A pallet truck's steering arm tilts on this part, which turns with the steering. Its datum is the steering axis on the top face of a torque sensor's 82 mm flange, which has a 40 mm cable bore and four M6 threads at ±30.7 mm across and ±17.8 mm along. The arm's 12 mm pivot pin lies crosswise, 84 mm ahead and 79 mm up, between bearing faces 32 mm apart. Upright, the arm's two flat edges must stop in the vertical plane through the pin. Level, a 10 mm dowel on its left side, as seen from ahead, must stop from below, 42 mm behind the pin and 11 mm above it. A 300 N gas spring with an 8 mm wide central eye anchors 25 mm behind the pin and 21 mm above. The driver may apply 400 N at 380 mm from the pin. Covers, two switches and two cable saddles need M4 threads. 300 a year.

Pivot, two stops and spring anchor all sit at different heights round one pin, and 400 N × 0.38 m = 152 N·m passes through them. A weldment would need many small pieces held true to each other. I cast the foot in steel by the investment process and machine only the holes and the underside, which is cast 1 mm thicker for it: an uneven face would strain the torque sensor when the screws are tightened. The casting could crack at sharp inner corners, so there is a 1 mm radius where pillar, gussets and base meet, where the rib stands on the pillar, and where the undersides of rib and lug meet it. The arm runs 1.5 mm beside gussets and rib, so it clears the radius by 0.5 mm when centred; its side play of 0.5 mm at most brings it to the radius's edge. The program leaves the small corners beside rib and lug, under the boss where it stands out ahead of the rib, and at the gussets' rear ends sharp; a note on the casting drawing gives them the same 1 mm.

The base is 16 mm thick and 100 mm across, with a 36 mm cable hole and four countersunk holes for the flange's screws. At its front stands a pillar 9 mm thick, whose rear face is the upright stop. Two triangular gussets tie it to the base, just outside the arm's edges.

Above it, a 24 mm boss carries the pin. It is 31 mm wide, so the arm has 0.5 mm each side, and an M5 grub screw from above holds the pin. A lug behind the boss takes the spring's screw, and its underside is the level stop: the dowel meets it at a 42 mm lever, with about 3.6 kN.

CAD program (CadQuery, mm):

```python
"""Tiller foot, drawn where it stands in the truck: the flange's top face is z = 587, the steering axis is x = y = 0, and -y is ahead."""

import math
import cadquery as cq


def polar(radius, angle):
    return radius * math.cos(math.radians(angle)), radius * math.sin(math.radians(angle))


def pair(*points):
    """Each point and its mirror image across the middle."""
    return [(side * p[0], *p[1:]) for p in points for side in SIDES]


def corners(u, v):
    return [(a * u, b * v) for a in SIDES for b in SIDES]


SIDES = (-1, 1)
RIGHT = (1, 0, 0)
FRONT = (0, -1, 0)
BACK = (0, 1, 0)
UP = (0, 0, 1)
PITCH = {3: 0.5, 4: 0.7, 5: 0.8, 6: 1, 8: 1.25, 10: 1.5}
CLEAR = {3: 3.4, 4: 4.5, 5: 5.5, 6: 6.6, 8: 9, 10: 11}
COLUMN_TOP = 569
FOOT_BOLTS = corners(*polar(35.5, 30))
TORQUE_H = 18
ARM_W = 70
ARM_WALL = 3
PIVOT = (-84, 666)
PIVOT_D = 12
KNUCKLE_R = 13
HEEL_SLOT = (4, 12)
ARM_FOOT, ARM_INSIDE = PIVOT[1] + KNUCKLE_R, ARM_W / 2 - ARM_WALL
FOOT_Z, FOOT_D, FOOT_TOP, FOOT_HALF, FOOT_HOLE = COLUMN_TOP + TORQUE_H, 100, 603, 40, 36
PILLAR_T, BOSS_HALF, BOSS_R, LUG_FACE = 9, 15.5, 12, -5
STOP_PIN = (11, -42)
STOP_PIN_D = 10
STRUT_ANCHOR = (25, 21)
COWL_SCREW = (36.5, 616)
CAP_SCREW = (16, 38)
SWITCH_X = 23.5
BRACKET_SCREWS = (-5, 5)
SADDLE_SCREW = 11
ROOT_R = 1  # the radius at the casting's inner corners; its drawing asks for it too in the small ones that stay sharp here


def outline(*points):
    """A polygon through (u, v), or (u, v, radius) where the corner is rounded."""
    sketch = cq.Sketch().polygon([p[:2] for p in points + points[:1]])
    for p in points:
        if len(p) > 2:
            corner = cq.selectors.NearestToPointSelector((p[0], p[1], 0))
            sketch = sketch.vertices(corner).fillet(p[2]).reset()
    return sketch


def tapped(m, depth, place):
    """A blind tapped hole under a place, drilled two pitches deeper."""
    core, floor = m - PITCH[m], depth + 2 * PITCH[m]
    hole = (
        cq.Workplane("XZ")
        .polyline([(0, 0), (m / 2, 0), (m / 2, -depth), (core / 2, -depth), (core / 2, -floor), (0, -floor - 0.3 * core)])
        .close()
        .revolve(360, (0, 0, 0), (0, 1, 0))
    )
    return cq.Workplane(obj=hole.val().moved(place))


def foot_casting():
    """Base, a pillar between two gussets that stops the arm upright, the pivot's boss on a rib, and a lug that anchors the gas spring and stops the arm level."""
    floor, top = FOOT_TOP - PIVOT[1], -KNUCKLE_R - 1
    ledge, tip, crown = STOP_PIN[0] + STOP_PIN_D / 2, 5 - STOP_PIN[1], STRUT_ANCHOR[1] + 9
    reach = PILLAR_T - PIVOT[0]
    base = (
        cq.Workplane("XY", origin=(0, 0, FOOT_Z))
        .circle(FOOT_D / 2)
        .extrude(FOOT_TOP - FOOT_Z)
        .moveTo(0, -reach / 2)
        .rect(2 * FOOT_HALF, reach)
        .extrude(FOOT_TOP - FOOT_Z)
    )
    pillar = (
        cq.Workplane("YZ", origin=(0, *PIVOT))
        .polyline([(-PILLAR_T, floor), (45, floor), (0, top), (-PILLAR_T, top)])
        .close()
        .extrude(FOOT_HALF, both=True)
    )
    # it parts the gussets, and its round edges leave the roots of pillar, gussets and base
    room = (
        cq.Workplane("XY")
        .box(2 * (ARM_INSIDE + 1.5), -20 - PIVOT[0], PIVOT[1] - FOOT_TOP, centered=(True, False, False))
        .edges()
        .fillet(ROOT_R)
        .translate((0, PIVOT[0], FOOT_TOP))
    )
    # rib and lug reach 1 into the pillar, so that their roots can be rounded in the outline
    rib = (
        cq.Workplane("XZ", origin=(0, *PIVOT))
        .placeSketch(outline((-20, top - 1), (20, top - 1), (20, top), (BOSS_HALF, top, ROOT_R), (BOSS_HALF, 0), (-BOSS_HALF, 0), (-BOSS_HALF, top, ROOT_R), (-20, top)))
        .extrude(PILLAR_T)
    )
    boss = cq.Workplane("YZ", origin=(0, *PIVOT)).circle(BOSS_R).extrude(BOSS_HALF, both=True)
    web = (
        cq.Workplane("YZ", origin=(LUG_FACE, *PIVOT))
        .placeSketch(outline((-1, -40), (0, -40), (0, -37, ROOT_R), (BOSS_R, -32), (BOSS_R, 0), (0, 0)))
        .extrude(BOSS_HALF - LUG_FACE)
    )
    lug = (
        cq.Workplane("YZ", origin=(-BOSS_HALF, *PIVOT))
        .placeSketch(outline((-1, -22), (0, -22), (0, -19, ROOT_R), (BOSS_R, -17), (33, 4, 10), (33, ledge, 2), (tip, ledge), (tip, crown, 6), (14, crown, 4), (14, BOSS_R, 1), (0, BOSS_R)))
        .extrude(LUG_FACE + BOSS_HALF)
    )
    return base.union(pillar).cut(room).union(rib).union(boss).union(web).union(lug)


# the middles of two cable saddles, whose M4 screws stand 11 off
FOOT_SADDLES = [
    cq.Plane((sum(HEEL_SLOT) / 2, PIVOT[0] + BOSS_R, PIVOT[1] - 9), UP, BACK),
    cq.Plane((sum(HEEL_SLOT) / 2, -28, FOOT_TOP), BACK, UP),
]

pivot_hole = cq.Workplane("YZ", origin=(0, *PIVOT)).circle(PIVOT_D / 2).extrude(BOSS_HALF, both=True)
strut_hole = cq.Workplane("YZ", origin=(0, *PIVOT)).moveTo(*STRUT_ANCHOR).circle(5 / 2).extrude(BOSS_HALF, both=True)
boss_hole = cq.Workplane("XY", origin=(BOSS_HALF / 2, *PIVOT)).circle(5 / 2).extrude(ARM_FOOT - PIVOT[1])

part = (
    foot_casting()
    .cut(pivot_hole)
    .cut(strut_hole)
    .cut(boss_hole)
    .copyWorkplane(cq.Workplane("XY", origin=(0, 0, FOOT_TOP)))
    .pushPoints(FOOT_BOLTS)
    .cskHole(CLEAR[6], 2.24 * 6, 90)
    .pushPoints(pair(CAP_SCREW, *[(SWITCH_X, y) for y in BRACKET_SCREWS]))
    .hole(4)
    .pushPoints([(0, 0)])
    .hole(FOOT_HOLE)
)
for saddle in FOOT_SADDLES:
    part = part.cut(tapped(4, 10, saddle.location * cq.Location((-SADDLE_SCREW, 0, 0))))
for x, z in pair(COWL_SCREW):
    part = part.cut(tapped(4, 8, cq.Plane((x, PIVOT[0] - PILLAR_T, z), RIGHT, FRONT).location))

result = part
```
